The back of a three-seat swing folds flat to become half of a bed, and this piece is the upper half of its frame. It continues the lower half, whose two 32 mm tube ends point upward 1,579 mm apart; measured up from those ends, the cushions finish at 212 mm and two steel hooks that carry the bed's rear edge need straight sides from 74 to 153 mm, while a cloth deck 1,416 mm wide wraps the top and two 22 mm struts meet it 267 mm either side of the middle. With three heavy adults on the back, 1,780 N is spread along the top member, which is held only at its sides; the frame lives outdoors, and the yearly number is 20,000.

The top member is a beam 1,579 mm long, and its bending settles the section. In 32 × 2 mm tube the stress is 1,780 × 1,579 / 8 / 1,331 = 264 MPa. S235 would yield, so the tube is S355. The inward pull of the cloth adds to this, so a load test should confirm it.

One tube bent to a U makes top and sides without corner joints. Its ends match the lower half's 32 mm ends and are butt-welded to them. Powder coat follows.

The bends have a radius of 64 mm, two tube diameters, which draw-bending handles without wrinkles. This leaves 1,451 mm of straight top, so the 1,416 mm deck wraps a straight tube. The sides stay straight for 153.5 mm, just what the hooks need. The top member's axis comes to lie 217.5 mm above the ends, slightly beyond the cushions, so their edge is supported.

CAD program (FreeCAD, mm):

```python
"""Back frame."""

import FreeCAD as App
import Part
from FreeCAD import Vector

THICK_PLATE = 4
SIDE = (22, 2.5)
SIDE_X = 826
SIDE_INSIDE = SIDE_X - SIDE[0] / 2
HANGER_INSIDE = SIDE_INSIDE - THICK_PLATE
BACK = (32, 2)
BACK_L = 435
BACK_R = 64
WASHER = 1.6
BACK_X = HANGER_INSIDE - WASHER - THICK_PLATE - BACK[0] / 2

BEND_X = BACK_X - BACK_R
BEND_Y = BACK_L / 2 - BACK_R
Z = Vector(0, 0, 1)

BACK_PATH = Part.Wire([
    Part.makeLine(Vector(BACK_X, 0, 0), Vector(BACK_X, BEND_Y, 0)),
    Part.makeCircle(BACK_R, Vector(BEND_X, BEND_Y, 0), Z, 0, 90),
    Part.makeLine(Vector(BEND_X, BACK_L / 2, 0), Vector(-BEND_X, BACK_L / 2, 0)),
    Part.makeCircle(BACK_R, Vector(-BEND_X, BEND_Y, 0), Z, 90, 180),
    Part.makeLine(Vector(-BACK_X, BEND_Y, 0), Vector(-BACK_X, 0, 0)),
])


def bent_tube(path, d, wall):
    def rod(radius):
        circle = Part.makeCircle(radius, Vector(BACK_X, 0, 0), Vector(0, 1, 0))
        return path.makePipeShell([Part.Wire(circle)], True, False)

    return rod(d / 2).cut(rod(d / 2 - wall))


result = bent_tube(BACK_PATH, *BACK)
Part.show(result)
```
